The largest drive in a walking robot, 120 mm across, needs a rear wall that carries its rotor and alone locates it lengthwise, since the small bearing at the rotor's nose steadies it but lets it slide; 8,000 a year. Distances run back from the output face: the case has a 116.8 mm recess from 41.5 to 44 mm, the rotor's back is at 37.2, and its 10 mm journal takes a 10 × 19 × 5 ball bearing from 39 to 44, turning at 1,800 rpm in a warm drive. A 50 mm driver board sits at 47.5 and reads a magnet on the rotor's end; a cap centres on 50.5 mm outside it, with two M3 screws at x = ±20. Flat leads, all within 12 mm of x = 0, come along the case's wall at -y and fold inward: the motor's to a plug at y = -19, which has two 2 mm pegs at x = ±2.5, y = -17.5, and the output sensor's on to a socket, 2 mm high, under the board.

Almost everything here is round and must run true with the bearing, so I turn it from 6061 and mill only the leads' way, holes and pockets.

The rim is 0.09 mm over the case's recess and is pressed in, which needs no screws. The wall is 2.5 mm thick there. Nine pockets, 20 mm across and 1.3 mm deep, lighten it and leave 1.2 mm.

The hub comes forward to 37.7 mm, half a millimetre from the rotor. The bearing sits against a 1 mm lip at the back, and a groove in front takes a retaining ring, so the rotor is held both ways. Aluminium grows more than steel when warm, so the outer ring is also bonded.

A raised ring behind carries the board's edge and centres the cap. Its screws have 4 mm of thread. At -y the rim is cut flat, 56.2 mm from the axis, and a channel 24 mm wide and 0.8 mm deep leads the flat leads in under the board, the motor's to the plug's peg holes. The sensor's runs on over the wall's back, which lies at 45 mm and so leaves 2.5 mm under the board for the 2 mm socket.

The model, in CadQuery:

```python
"""End shield A. The leads pass its rim at a flat, and are then folded into a channel that runs in under cap and board. The output face is z = 0, and the back lies toward -z."""

import math
import cadquery as cq

D = 120
LENGTH = 56
CASE_BACK = 44
SHIELD_LIP = 37.7
SHIELD_FRONT = 39
SHIELD_WEB = 41
SHIELD_RIM = 41.5
SHIELD_BACK = 45
SHIELD_POCKET = 20, 1.3
RETAINER_GROOVE = 0.5, 19.6  # width and diameter, for a light single-turn retaining ring in a 19 mm bore
BOARD_Z = 47.5
BOARD_D = 50
CAP_PILOT = 50.5
CAP_SCREWS = [(-20, 0), (20, 0)]
LEAD_END, LEAD_WAY, LEAD_T, LEAD_DEPTH, CHANNEL_END, GROOVE_CUTTER = (0, -19), 24, 0.5, 0.8, -14, 12
PLUG_PEGS = [(-2.5, 1.5), (2.5, 1.5)]
PLUG_PEG = 2
ROTOR_BEARING = (10, 19, 5)


def chamfered(corners):
    """Points (radius, z) of a turned profile from its corners (diameter, z) or (diameter, z, chamfer)."""
    spots, points = [cq.Vector(c[0] / 2, c[1]) for c in corners], []
    for k, (corner, spot) in enumerate(zip(corners, spots)):
        beside = spots[k - 1], spots[(k + 1) % len(spots)]
        points += [spot + (other - spot).normalized() * corner[2] for other in beside] if len(corner) > 2 else [spot]
    return [(p.x, p.y) for p in points]


def groove_radius(d):
    return (d - 4.2) / 2 + LEAD_DEPTH


def shield_profile(d):
    rim, ledge, (_, seat, width) = d - 3.2 + 0.09, CAP_PILOT - 0.04, ROTOR_BEARING
    return [(16, -SHIELD_FRONT - width), (seat - 0.01, -SHIELD_FRONT - width), (seat - 0.01, -SHIELD_LIP, 0.3), (23, -SHIELD_LIP), (27, -SHIELD_WEB),
            (46, -SHIELD_WEB), (53, -SHIELD_RIM), (rim, -SHIELD_RIM, 0.2), (rim, -CASE_BACK), (ledge, -CASE_BACK), (ledge, -BOARD_Z, 0.3),
            (BOARD_D - 3, -BOARD_Z), (BOARD_D - 3, -SHIELD_BACK), (16, -SHIELD_BACK)]


def shield_flat(d):
    """How far from the axis the rim is cut away for the leads."""
    return round(math.sqrt(groove_radius(d) ** 2 - (LEAD_WAY / 2) ** 2) - LEAD_DEPTH - LEAD_T, 1)


def grooved_shield(d):
    """The rotor bearing lies between a shoulder and a retaining ring."""
    width, groove_d = RETAINER_GROOVE
    groove = cq.Workplane("XY", origin=(0, 0, -SHIELD_FRONT)).circle(groove_d / 2).extrude(width)
    return (
        cq.Workplane("XZ")
        .polyline(chamfered(shield_profile(d)))
        .close()
        .revolve(360, (0, 0, 0), (0, 1, 0))
        .cut(groove)
    )


def drilled_shield(d):
    pocket_d, depth = SHIELD_POCKET
    pockets = (
        cq.Workplane("XY", origin=(0, 0, -SHIELD_RIM))
        .polarArray((d - pocket_d) / 2 - 5, -54, 288, 9)
        .circle(pocket_d / 2)
        .extrude(-depth)
    )
    return (
        grooved_shield(d)
        .copyWorkplane(cq.Workplane("XY"))
        .pushPoints(CAP_SCREWS)
        .hole(3, LENGTH)
        .copyWorkplane(cq.Workplane("XY"))
        .pushPoints([(LEAD_END[0] + x, LEAD_END[1] + y) for x, y in PLUG_PEGS])
        .hole(PLUG_PEG, LENGTH)
        .cut(pockets)
    )


channel = (
    cq.Workplane("XY", origin=(0, CHANNEL_END - D / 2, -BOARD_Z))
    .box(LEAD_WAY, D, BOARD_Z + LEAD_DEPTH - CASE_BACK, centered=(True, True, False))
    .edges("|Z")
    .fillet(GROOVE_CUTTER / 2)
)
flat = cq.Workplane("XY", origin=(-D, -D, -CASE_BACK)).box(2 * D, D - shield_flat(D), CASE_BACK, centered=False)

result = drilled_shield(D).cut(channel).cut(flat)
```
